Above the steering gear of a self-driving sweeper, one part holds the servo and steadies the top of the gear. From the steering axis, rearward positive, the gear's hub runs in a bush with a 50 mm seat at 0 and the servo, with a 50 mm pilot and four M5 screws on a 70 circle, belongs at 90.0, where its 18 teeth mesh with the gear's 72, module 2; a 10 mm pin stands up from the gear 56 ahead of the axis and must meet a hard stop just beyond ±75° of steering, with up to 110 N m. It rests on a welded deck with M6 nuts at (−62, ±96) and (105, ±96), placed only to about a millimetre, carries a sensor bracket on M6 screws at (8, ±94), and has room from 85 ahead to 147 behind and 125 to each side; 200 a year.

A welded deck can't hold a gear centre distance, so both centres go into one plate. It is laser cut from 6.35 mm S235, and the two bores are cut small and then finished in one set-up: 50 H7, 50.000 to 50.025, to press in the bush, 50.03 for the servo's pilot, 90 apart. A bore of 49.97 would suit a bush of exactly 50, but this one is a wrapped bush to ISO 3547, which is sold oversize for an H7 bore. At 49.97 it would lose at least 0.03 of its play on the hub. The M6 bolts pass 9 mm holes, so the plate finds its place on the gear's hub before it is tightened, wherever the deck's nuts lie.

The hard stop is a slot in the same plate, 12 wide on a radius of 56. The pin meets its ends at 78°, three degrees past the range. At 110 N m it pushes with 1,960 N, or 31 MPa on the slot's end.

The servo's and the bracket's holes are tapped in the plate, since there is no reaching under it once it lies on the deck. It measures 208 × 220 and is zinc plated, with the bores masked.

The part in CadQuery (millimetres):

```python
"""Servo plate, drawn at its place in the machine: the steering axis stands at x = -830, y = 0, rearward is +x, and the deck's top is at z = 483. Its two bores, made in one set-up, centre on the gear's hub and on the servo and so set the mesh; its bolts have room. The curved slot is the hard stop, three degrees beyond the range."""

import math
import cadquery as cq

PLATE = 6.35
BELT = 483  # top of the deck, on which the plate lies
STEER_X = -830
MODULE = 2
GEAR_TEETH = 72
PINION_TEETH = 18
SERVO_X = STEER_X + MODULE * (GEAR_TEETH + PINION_TEETH) / 2
STOP_R = 56
LOCK_ANGLE = 75
PILOT_BUSH = (45, 50, 16, 58, 2.5)
SERVO_PILOT = 50
PLATE_BOLTS = [(x, y) for x in (-892, -725) for y in (-96, 96)]
BRIDGE_FOOT = (8, 94)


def polar(r, a):
    """Point at radius r and angle a in degrees."""
    return (r * math.cos(math.radians(a)), r * math.sin(math.radians(a)))


x0, x1 = -906, SERVO_X + 42
plate = (
    cq.Workplane("XY", origin=((x0 + x1) / 2, 0, BELT))
    .rect(x1 - x0, 220)
    .extrude(PLATE)
    .edges("|Z")
    .fillet(10)
)

# hard stop slot
start, end = 180 - LOCK_ANGLE - 2, 180 + LOCK_ANGLE + 2
inner, outer = STOP_R - 6, STOP_R + 6
plate = (
    plate.faces(">Z")
    .workplane(origin=(STEER_X, 0, 0))
    .moveTo(*polar(outer, start))
    .threePointArc(polar(outer, 180), polar(outer, end))
    .tangentArcPoint(polar(inner, end), relative=False)
    .threePointArc(polar(inner, 180), polar(inner, start))
    .tangentArcPoint(polar(outer, start), relative=False)
    .close()
    .cutBlind(-PLATE)
)

plate = (
    plate.faces(">Z")
    .workplane(origin=(STEER_X, 0, 0))
    .hole(PILOT_BUSH[1])  # finished to H7; the wrapped bush brings its own interference
    .faces(">Z")
    .workplane(origin=(SERVO_X, 0, 0))
    .hole(SERVO_PILOT + 0.03)
    .faces(">Z")
    .workplane(origin=(SERVO_X, 0, 0))
    .polarArray(70 / 2, 45, 360, 4)
    .hole(5)
    .faces(">Z")
    .workplane(origin=(0, 0, 0))
    .pushPoints(PLATE_BOLTS)
    .hole(9)
    .faces(">Z")
    .workplane(origin=(0, 0, 0))
    .pushPoints([(STEER_X + BRIDGE_FOOT[0], s * BRIDGE_FOOT[1]) for s in (-1, 1)])
    .hole(6)
)

result = plate
```
